This part fills the gap between a drone's battery and the upright frame ahead of it, and stops the battery from moving forward. The battery, 160 mm wide and 92 mm high, stands on a ramp that slopes 7.5° down to the nose and is 124 mm wide at its front end; measured along the ramp, from battery to frame, the gap is 17.5 mm at the ramp's surface and 11 mm at 50 mm above it. Contact is through two rubber buffers, 10 mm across and 3 mm thick, squeezed by 0.5 mm, and the push reaches 302 N (8.8 kg at 3.5 g). Yearly need: 100, for -20 to 55 °C.

Frame and battery face each other at 7.5°, so the stop is a wedge. With 2.5 mm left for the squeezed buffers, it is 15 mm deep at the ramp and 8.5 mm at its top, 50 mm up. I sinter it in PA12, which gives the slanted face without a set-up or a tool.

It is as wide as the ramp's end, 124 mm. The buffers sit 54 mm to each side, 32 mm above the ramp, so the battery rests on two spread points and cannot swing. Each passes 151 N, or 1.9 MPa over its 10 mm disc, straight through a solid web 17 mm wide to the frame.

Between the webs nothing bears, so two windows of 40 x 38 mm go right through. A 10 mm rib in the middle and 6 mm bars above and below hold the webs together.

CAD program (CadQuery, mm):

```python
"""Pack stop. A wedge between the nose frame and the pack, which carries the pack's buffers.

The solid lies square to the ramp: z = 0 is the ramp's surface, y runs up along it, and the pack's front is at y = -492.
NOSE_FRAME_Y and SLEEVE_AT are level and upright sizes in the drone, and are turned into the ramp's.
"""

import math
import cadquery as cq

PLY = 4
NOSE_FRAME_Y = -572
SLEEVE_AT = (-62, 7.6)
PACK_FRONT = -492
RAMP_SLOPE = 7.5
RAMP_LIFT = 21.5
STOP = (124, 50)
STOP_PAD = (10, 3)
STOP_SQUEEZE = 0.5


def point_in(place, *p):
    return (place * cq.Location(p)).toTuple()[0]


HANDS = (1, -1)               # left, right
RAMP = (
    cq.Location((0, *SLEEVE_AT))
    * cq.Location((0, 0, 0), (1, 0, 0), RAMP_SLOPE)
    * cq.Location((0, 0, RAMP_LIFT))
)


def both_sides(*spots):
    return [(hand * x, y) for x, y in spots for hand in HANDS]


def ramp_z(y, up=0.0):
    """The height at y of a plane that lies so far over the ramp."""
    slope = math.radians(RAMP_SLOPE)
    return SLEEVE_AT[1] + (RAMP_LIFT + up) / math.cos(slope) + (y - SLEEVE_AT[0]) * math.tan(slope)


STOP_FACE = PACK_FRONT - STOP_PAD[1] + STOP_SQUEEZE

width, height = STOP
frame = lambda z: (point_in(RAMP.inverse, 0, NOSE_FRAME_Y + PLY / 2, ramp_z(NOSE_FRAME_Y + PLY / 2, z))[1], z)

windows = (
    cq.Workplane("XY", origin=(0, PACK_FRONT, height / 2))
    .pushPoints(both_sides((25, 0)))
    .box(40, 60, height - 12)
)
stop = (
    cq.Workplane("YZ")
    .polyline([frame(0), (STOP_FACE, 0), (STOP_FACE, height), frame(height)])
    .close()
    .extrude(width / 2, both=True)
    .cut(windows)
)

result = stop
```
